- A polisher's spindle must be held still while its pad is unscrewed by hand. This part links a thumb cap on top of the head to the gear on the spindle.
- Heights are from the motor's axis, up positive. The part moves straight up and down, 13.2 mm from the spindle's axis.
- Gear: upper face at −6, web 6 mm thick, with 6.3 mm holes.
- Guide in the head: 6 mm bore from −4 to 7, then 5 mm bore up to 10.
- Cap: 3.92 mm socket from 14.5 to 19, a press fit. The cap moves down 4.5 mm, and a spring lifts it with 6 to 11 N.
- At rest the part must clear the gear and must not be pulled out upwards.
- Side load: a pad jammed at 3 Nm gives 3 / 0.0132 = 230 N.
- Greased, with some metal dust. 60,000 a year.

Hard contact with a gear hole calls for steel with a hard skin: 16MnCr5, cold headed, knurled, hardened and tumbled. Heading suits a pin whose steps all get smaller towards one end.

The lower end is 5.85 mm thick, 0.15 mm under its bore. It ends at −4.8, which leaves 1.2 mm above the gear at rest. Pressed, it reaches −9.3 and stands 3.3 mm deep in the hole. A 0.5 mm chamfer helps it find the hole.

At height 7 it steps down to 4.85 mm. That shoulder meets the step in the guide and is the upper stop, so no clip is needed. The pin goes in from below, and the cap is pressed onto its 4 mm neck from above.

The neck is knurled from 14.5 to 18.6. The cap is PA6, which creeps, and the spring always pushes it off the neck; if a smooth neck let go, the pin could drop into the turning gear. The push is endways, so the knurl is five rings, 0.8 mm apart and 0.1 mm deep, rolled on before hardening. They taper upwards to let the cap on, and their square undersides hold it. They measure 4 mm over the crests after tumbling, and can bite 0.04 mm into the socket as the plastic settles behind them. At that bite the spring loads the plastic with 11 / (5 × 0.04 × π × 4) = 4.4 MPa, about a tenth of PA6's yield strength.

The side load acts about 3.65 mm below the guide: 230 × 3.65 / 19.7 mm³ = 43 MPa of bending, which is low for this steel.

The part in CadQuery (millimetres):

```python
"""Lock pin."""

import cadquery as cq

LOCK_BORE = 6
LOCK_STEM_BORE = 5
LOCK_PLAY = 0.15
LOCK_STROKE = 4.5
LOCK_TIP = -4.8
LOCK_STOP = 7
LOCK_NECK_D = 4  # over the knurl's crests
KNURL_RINGS = 5
KNURL_PITCH = 0.8
KNURL_DEPTH = 0.1
WELL_Z = 10
BUTTON_SEAT = 19


def lock_pin_profile():
    """The thick end enters the gear; its shoulder is the upper stop."""
    r, stem, top, neck = (LOCK_BORE - LOCK_PLAY) / 2, (LOCK_STEM_BORE - LOCK_PLAY) / 2, BUTTON_SEAT, WELL_Z + LOCK_STROKE
    # rings with square undersides, which keep the cap from creeping off upwards
    knurl = [(LOCK_NECK_D / 2 - depth, neck + k * KNURL_PITCH) for k in range(1, KNURL_RINGS + 1) for depth in (KNURL_DEPTH, 0)]
    return [(0, LOCK_TIP), (r - 0.5, LOCK_TIP), (r, LOCK_TIP + 0.5), (r, LOCK_STOP), (stem, LOCK_STOP),
            (stem, neck - 0.5), (LOCK_NECK_D / 2, neck), *knurl, (LOCK_NECK_D / 2, top - 0.4), (LOCK_NECK_D / 2 - 0.3, top), (0, top)]


result = (
    cq.Workplane("XZ")
    .polyline(lock_pin_profile())
    .close()
    .revolve(360, (0, 0, 0), (0, 1, 0))
)
```
